- Carries thrust from a ball nut to the tool end of an actuator.
- Datum: the rod's rear end; z forward, front end at z = 74.
- Slides 54 mm through a PTFE-lined bush with a 22 mm bore, 10 mm long, and past a rubber wiper.
- The ball nut's 15 mm barrel enters from behind; its front face, 14.2 mm across, is at z = 18.7 and must be clamped there.
- The nut's holder has an M19 x 1 male thread at z = 1.5 to 8. Its flange is at z = -0.5.
- The front fitting has a 21.5 mm flange that seats on the rod's front end face, a 14.97 mm pilot, 3 mm long, then M14 x 1 to 11 mm deep.
- An 8 mm screw turns inside.
- Thrust: 150 N, or an estimated 2.2 kN in a dropped-load stop.
- Dusty air; 1,200 yearly.

I turn the rod from 6061-T6 bar to keep the moving mass low, then hard anodise it 25 µm for wear against the bush and wiper. The diameter is 21.94 mm, giving 0.06 mm of play in the bush.

An 11 mm bore leaves 1.5 mm round the turning screw. At the rear, a 15 mm H7 seat fits the ball nut's own barrel, and its end shoulder clamps the nut. The rod's rear end stays 0.5 mm off the holder's flange, so tightening loads the nut. At the front, a 15 mm H7 seat centres the fitting. Both threads therefore only pull; alignment does not depend on them.

In a dropped-load stop, the thrust enters at the front end face and leaves through the nut's face. The contact at the nut is the smaller, π/4 x (14.2² - 11²) = 63 mm², so 2.2 kN gives 35 MPa.

The part in FreeCAD (millimetres):

```python
"""Rod. It is centred on the ball nut's own barrel and clamps the nut by its end; the threads only pull."""

import FreeCAD as App
import Part
from FreeCAD import Vector

LEAD_IN = 0.4
EDGE = 0.3
POCKET_DEPTH = 12.5
BEARING_W = 5
BEARING_Z = POCKET_DEPTH + 1
BEARING_TOP = BEARING_Z + 2 * BEARING_W
RETAINER_T = 1.5
BUFFER_T = 8
BUFFER_TRAVEL = 2.7  # free of all metal
BUFFER_Z = BEARING_TOP - BUFFER_T
NUT_D = 15
NUT_L = 22.5
HOLDER_Z = BUFFER_Z + BUFFER_T
HOLDER_T = 8.5
HOLDER_LIP = 1
SKIRT_L = RETAINER_T + BUFFER_TRAVEL
NUT_Z = HOLDER_Z + SKIRT_L + HOLDER_LIP
ROD_D, ROD_PLAY, ROD_BORE = 22, 0.06, 11
ROD_Z, ROD_TOP = HOLDER_Z + HOLDER_T + 0.5, 106.5
ROD_L = ROD_TOP - ROD_Z
FINE = 1  # pitch of the threads in the rod
ROD_REAR_THREAD, ROD_REAR_DEPTH, ROD_FRONT_THREAD, ROD_FRONT_DEPTH, THREAD_RUN = 19, 9.5, 14, 13, 2
ROD_SHOULDER = NUT_Z + NUT_L - ROD_Z
TIP_PILOT = 15
TIP_PILOT_L = 3


def half_section(points):
    """The face of a turned piece from (diameter, z) points."""
    corners = [Vector(d / 2, 0, z) for d, z in points]
    return Part.Face(Part.makePolygon(corners + corners[:1]))


def turned(points):
    """A turned piece from (diameter, z) points."""
    return half_section(points).revolve(Vector(0, 0, 0), Vector(0, 0, 1), 360)


def bored(points):
    """A hole from (diameter, depth) points, sunk from the origin along -z."""
    return turned([(0, 0), *[(d, -z) for d, z in points], (0, -points[-1][1])])


def plain(d, depth):
    return [(d, 0), (d, depth)]


def seat(d, depth, lead=LEAD_IN):
    return [(d + 2 * lead, 0), (d, lead), (d, depth)]


ROD_SIZE = ROD_D - ROD_PLAY
REAR_CORE, REAR_RUN = ROD_REAR_THREAD - FINE, ROD_REAR_DEPTH + THREAD_RUN
FRONT_CORE, FRONT_RUN = ROD_FRONT_THREAD - FINE, ROD_FRONT_DEPTH + THREAD_RUN
ROD_PILOT_L = TIP_PILOT_L + 0.5
ROD_NUT_SEAT = [(REAR_CORE, REAR_RUN), (NUT_D + 2 * LEAD_IN, REAR_RUN), (NUT_D, REAR_RUN + LEAD_IN), (NUT_D, ROD_SHOULDER)]

rod = turned([(0, 0), (ROD_SIZE - 2 * EDGE, 0), (ROD_SIZE, EDGE), (ROD_SIZE, ROD_L - LEAD_IN), (ROD_SIZE - 2 * LEAD_IN, ROD_L), (0, ROD_L)])

rear = bored([*plain(ROD_REAR_THREAD, ROD_REAR_DEPTH), (REAR_CORE, ROD_REAR_DEPTH), *ROD_NUT_SEAT])
rear.rotate(Vector(0, 0, 0), Vector(1, 0, 0), 180)
rod = rod.cut(rear)

front = bored([*seat(TIP_PILOT, ROD_PILOT_L, EDGE), (ROD_FRONT_THREAD, ROD_PILOT_L), (ROD_FRONT_THREAD, ROD_FRONT_DEPTH), (FRONT_CORE, ROD_FRONT_DEPTH),
               (FRONT_CORE, FRONT_RUN), (ROD_BORE, FRONT_RUN), (ROD_BORE, ROD_L)])
front.translate(Vector(0, 0, ROD_L))
rod = rod.cut(front)

result = rod.removeSplitter()
Part.show(result)
```
